Twenty power semiconductors, 15.9 × 21 mm, lie on ceramic pads of 25 × 32 mm on an earthed heat sink, and this part insulates the sink beneath their bent legs, at up to 850 V and 85 °C, and brings all the pads to their places together. From the sink's centre, the semiconductors stand 16.5 mm to either side of x = 0, ±58.5 and ±117 mm, in rows at z = ±34 mm; between each pair a clamp's sleeve, 7.4 mm across, passes down, and hexagon posts of 7 mm across flats stand at x = -84, 28 and 138 mm on z = 0. A thermistor occupies x = -62 to -42 mm on that line, 8 mm high, with its lead leaving toward +x, and the clamps' rims pass 0.5 mm above the pads; 50,000 are needed a year.

One sheet can do both jobs if it is thin enough to pass under the clamps. Polyester film 0.25 mm thick uses half of the 0.5 mm there.

The film measures 292 × 100 mm, flush with the outermost pads. Each device has a window of 17.3 × 22.4 mm, 0.7 mm clear all round, so it lies directly on its ceramic and no film hinders the heat. The pad's remaining rim, 3.8 mm wide or more, is stuck to the film, which runs on beneath the legs and across the space between the rows.

Ten 8.3 mm holes pass the clamp sleeves. Three more fit closely over the posts, 8.1 mm across corners, and locate the sheet with its twenty pads. A slot of 32 × 10 mm clears the thermistor and its lead. Adhesive film is cut on a steel-rule die in one stroke.

The model, in FreeCAD:

```python
"""Leg insulator. Stuck onto the rims of all the ceramic pads, with a window for each device. It covers the sink under the legs and between the pads. The origin is the sink's centre; the brief's z runs along y here, and the face on the pads is z = 0."""

import FreeCAD as App
import Part
from FreeCAD import Vector

CLAMP_R = 1.5
SINK_Z = 413
THERMISTOR_AT = (-58, SINK_Z)
LOW_ROW, HIGH_ROW = SINK_Z - 78, SINK_Z + 78
FAN_POSTS = [(x, z) for z in (SINK_Z, HIGH_ROW) for x in (-84, 28)]
GRID_SUPPLY_SCREWS = [(x, LOW_ROW) for x in (-28, 28)]
STACK_X = (56, 138)
CONTROL_POSTS = [(x, z) for x in STACK_X for z in (LOW_ROW, HIGH_ROW)] + [(STACK_X[1], SINK_Z)]
SINK_BOARD_SCREWS = [(-138, LOW_ROW), (-138, HIGH_ROW)]
SINK_POSTS = SINK_BOARD_SCREWS + GRID_SUPPLY_SCREWS + FAN_POSTS + CONTROL_POSTS
COLUMN_PITCH, ROW_DZ, PAIR_DX = 58.5, 34, 16.5
DEVICE_W = 15.9
DEVICE_L = 21
CERAMIC_W = 25
CERAMIC_L = 32
CLAMPS = [(COLUMN_PITCH * i, SINK_Z + ROW_DZ * k) for i in range(-2, 3) for k in (1, -1)]
DEVICES = [(x + s * PAIR_DX, z) for x, z in CLAMPS for s in (-1, 1)]
FILM_T, FILM_PLAY, FILM_HOLE, FILM_SLOT = 0.25, 0.7, 8.3, (32, 10, 3)  # it carries the pads, and three posts locate it
FILM = (4 * COLUMN_PITCH + 2 * PAIR_DX + CERAMIC_W, 2 * ROW_DZ + CERAMIC_L, CLAMP_R)
FILM_WINDOW = (DEVICE_W + 2 * FILM_PLAY, DEVICE_L + 2 * FILM_PLAY, FILM_PLAY)
FILM_POSTS, FILM_SLOT_X = [p for p in SINK_POSTS if p[1] == SINK_Z], THERMISTOR_AT[0] + (FILM_SLOT[0] - FILM_SLOT[1]) / 2


def about(points, centre):
    return [(p[0] - centre[0], p[1] - centre[1]) for p in points]


def rounded_box(width, length, radius, bottom, height):
    """A box centred on the z axis, with its upright edges rounded."""
    box = Part.makeBox(width, length, height, Vector(-width / 2, -length / 2, bottom))
    upright = [e for e in box.Edges if abs(e.CenterOfMass.z - bottom - height / 2) < 1e-6]
    return box.makeFillet(radius, upright)


centre = (0, SINK_Z)
bottom, height = -1, FILM_T + 2  # the cutters pass through both faces

window = rounded_box(*FILM_WINDOW, bottom, height)
cutters = [window.translated(Vector(x, y, 0)) for x, y in about(DEVICES, centre)]
cutters += [Part.makeCylinder(FILM_HOLE / 2, height, Vector(x, y, bottom)) for x, y in about(FILM_POSTS + CLAMPS, centre)]
cutters.append(rounded_box(*FILM_SLOT, bottom, height).translated(Vector(FILM_SLOT_X, 0, 0)))

film = rounded_box(*FILM, 0, FILM_T).cut(cutters)

result = film
Part.show(result)
```
